This is the endless track of a 55 kg skid-steered robot, 200 a year. In side view (y, z), from the floor under the vehicle's middle, in mm, it runs round a sprocket at (316, 175) and an idler at (-337, 175), both 106 across. Below are five 64 mm wheels, from (-202, 40) to (218, 40), 105 apart.

All wheels are split by a central gap 26 wide, at least 15 deep and chamfered by 1 at its edges, which has to guide the track. The sprocket has 13 tooth gaps on a 15.9 wide ring. They are 11 wide at radius 41.5, open outward with 17 degree flanks, and bottom at radius 36.

A bought endless ply carries the pull: 88 wide, 1 thick and 1746 long, its middle 2.5 outside the wheels' rims. It must be covered all round. Rubber feet under both its edges, 33 a side, 3 × 8 and 2 high, hold it off the mould's core. Tension is 455 N, and braking adds up to 432 N. Up to 120 wide; mud, gravel and tight turns on the spot.

The ply gives the length, so the lugs must divide it evenly. Sixty-five make 26.86 mm, against the sprocket's 2π × 55.5 / 13 = 26.82. I cure natural rubber round the ply in one mould, in the running shape; it is tough and bends easily round the small wheels.

The carcass is 110 mm wide, which leaves 11 mm of rubber beside the ply, and 5 mm thick, which covers it by 2 mm on both faces. The lugs are 12 mm high, clear of the gap's floor. They taper from about 25 × 18 mm at the carcass to 18 × 5 at the tip, so they roll into mesh, centre themselves and leave the core. If one lug takes the whole 432 N, its root shears at about 1 MPa.

Outside, a 3 mm tread has a zigzag rib with bars to alternate edges and an arrow block in each cell. It grips forward and sideways, and its grooves open to the edges to let mud out. Shallow notches along the inner edges are 9 mm wide, so they end beside the ply.

The model, in CadQuery:

```python
"""Track."""

import math
import cadquery as cq

TRACK_W = 110
BELT = 5
TREAD = 3
CORD, CORD_T, CORD_W = 2.5, 1, 88  # the cord ply: its middle from the belt's inner face, its thickness and width; 2 mm of rubber cover it all round
CORD_FOOT = (3, 8)  # rubber feet under both edges carry the ply on the mould's core, and cure into the track
PERIODS = 33  # of the tread
LUGS = 65  # 26.86 apart on the cords, for the sprocket's 26.82
TREAD_START = 14
TREAD_BAR = 9
TREAD_ARROW = 26
LUG_ROOT, LUG_TIP, LUG_H = (26, 20), (18, 5), 12  # across and along the belt: 0.8 of play a side in all wheels, and flanks of 28 degrees that roll into mesh
NOTCH_W, NOTCH_H, NOTCH_R = 9, 2, 4  # the steps along both inner edges are sunk, so that the core draws out; they end beside the cord ply
END_R = 53
END_Z = 175
SPROCKET_Y = 316
IDLER_Y = -337
WHEEL_R = 32
WHEEL_Z = WHEEL_R + BELT + TREAD
WHEEL_PITCH = 105
WHEEL_YS = [-202 + WHEEL_PITCH * k for k in range(5)]


def polar(r, degrees, about=(0, 0)):
    return (about[0] + r * math.cos(math.radians(degrees)), about[1] + r * math.sin(math.radians(degrees)))


def wraps(circles):
    """Centre, radius, start and sweep of a taut band on each circle (x, y, r), taken anticlockwise."""
    ways = [math.degrees(math.atan2(b[1] - a[1], b[0] - a[0]) - math.acos((a[2] - b[2]) / math.dist(a[:2], b[:2]))) for a, b in zip(circles, circles[1:] + circles[:1])]
    return [(c[:2], c[2], ways[k - 1], (ways[k] - ways[k - 1]) % 360) for k, c in enumerate(circles)]


def band(circles, inner, outer, width):
    """A taut band round the circles, between two distances from them."""
    face = cq.Workplane("YZ")
    for out in (outer, inner):
        for k, (centre, r, start, sweep) in enumerate(wraps(circles)):
            begin, middle, end = [polar(r + out, start + sweep * t, centre) for t in (0, 0.5, 1)]
            face = face.lineTo(*begin) if k else face.moveTo(*begin)
            face = face.threePointArc(middle, end)
        face = face.close()
    return face.extrude(width / 2, both=True)


BELT_LOOP = [(SPROCKET_Y, END_Z, END_R), (IDLER_Y, END_Z, END_R), (WHEEL_YS[0], WHEEL_Z, WHEEL_R), (WHEEL_YS[-1], WHEEL_Z, WHEEL_R)]
BELT_WRAPS = wraps(BELT_LOOP)
BELT_RUNS = [(c, r, start, math.radians(sweep) * (r + CORD), math.dist(polar(r, onward, c), polar(r2, onward, c2))) for (c, r, start, sweep), (c2, r2, onward, _) in zip(BELT_WRAPS, BELT_WRAPS[1:] + BELT_WRAPS[:1])]
BELT_LENGTH = sum(arc + line for *_, arc, line in BELT_RUNS)
TREAD_PITCH, LUG_PITCH = BELT_LENGTH / PERIODS / 2, BELT_LENGTH / LUGS
LUG_START = math.radians(-BELT_WRAPS[0][2] % 360) * (END_R + CORD)  # one lug lies level with the sprocket's axis


def on_belt(s):
    """The plane that touches the belt's inner face at s along its cords, looking outward."""
    s %= BELT_LENGTH
    for centre, r, start, arc, line in BELT_RUNS:
        if s <= arc + line:
            way = start + math.degrees(min(s, arc) / (r + CORD))
            return cq.Plane((0, *polar(max(s - arc, 0), way + 90, polar(r, way, centre))), (1, 0, 0), (0, *polar(1, way)))
        s -= arc + line


def placed(body, planes):
    """Copies of the body, one on each plane."""
    return cq.Workplane(obj=cq.Compound.makeCompound([body.val().moved(cq.Location(plane)) for plane in planes]))


def track_grooves():
    """The tread's grooves: each runs round one arrow block and leaves a zigzag rib between left and right."""
    edge, cell = TRACK_W / 2 + 1, TREAD_PITCH - TREAD_BAR / 2
    return (
        cq.Workplane("XY", origin=(0, 0, -3))
        .polyline([
            (edge, -cell), (edge, -TREAD_ARROW / 2), (23, -TREAD_ARROW / 2), (11, 0), (23, TREAD_ARROW / 2),
            (edge, TREAD_ARROW / 2), (edge, cell), (20, cell), (-2, 0), (20, -cell),
        ])
        .close()
        .extrude(BELT + TREAD + 4)
    )


def belt_spots(first):
    """One place in each period of the tread, on the belt's inner face."""
    return [on_belt(LUG_START + (2 * k + first) * TREAD_PITCH) for k in range(PERIODS)]


def make_track_cord():  # endless and cured into the track: it takes the pull and keeps the lugs' pitch
    feet = cq.Workplane("XY").rarray(CORD_W - CORD_FOOT[0], 1, 2, 1).box(*CORD_FOOT, 4 * CORD)
    feet = band(BELT_LOOP, 0, CORD, CORD_W).intersect(placed(feet, belt_spots(1.5)))
    return band(BELT_LOOP, CORD - CORD_T / 2, CORD + CORD_T / 2, CORD_W).union(feet)


def lug_profile(plane, root, tip):
    return (
        cq.Workplane(plane)
        .polyline([(root / 2, 2), (-root / 2, 2), (-tip / 2, -LUG_H), (tip / 2, -LUG_H)])
        .close()
        .extrude(LUG_ROOT[0], both=True)
    )


lug = lug_profile("XZ", LUG_ROOT[0], LUG_TIP[0]).intersect(lug_profile("YZ", LUG_ROOT[1], LUG_TIP[1]))

track = band(BELT_LOOP, BELT - 1, BELT + TREAD, TRACK_W)
for side in (0, 1):
    grooves = track_grooves().rotate((0, 0, 0), (0, 0, 1), 180 * side)
    track = track.cut(placed(grooves, [on_belt(TREAD_START + k * TREAD_PITCH) for k in range(side, 2 * PERIODS, 2)]))

track = track.union(band(BELT_LOOP, 0, BELT, TRACK_W))  # the carcass

notches = (
    cq.Workplane("XY", origin=(0, 0, NOTCH_H - 16 / 2))
    .rarray(TRACK_W - NOTCH_W, 1, 2, 1)
    .box(NOTCH_W, TREAD_PITCH, 16)
    .edges("|X")
    .fillet(NOTCH_R)
)
track = track.cut(band(BELT_LOOP, -1, NOTCH_H, TRACK_W).intersect(placed(notches, belt_spots(0.5))))

track = track.union(placed(lug, [on_belt(LUG_START + k * LUG_PITCH) for k in range(LUGS)]))
track = track.cut(make_track_cord())

result = track
```
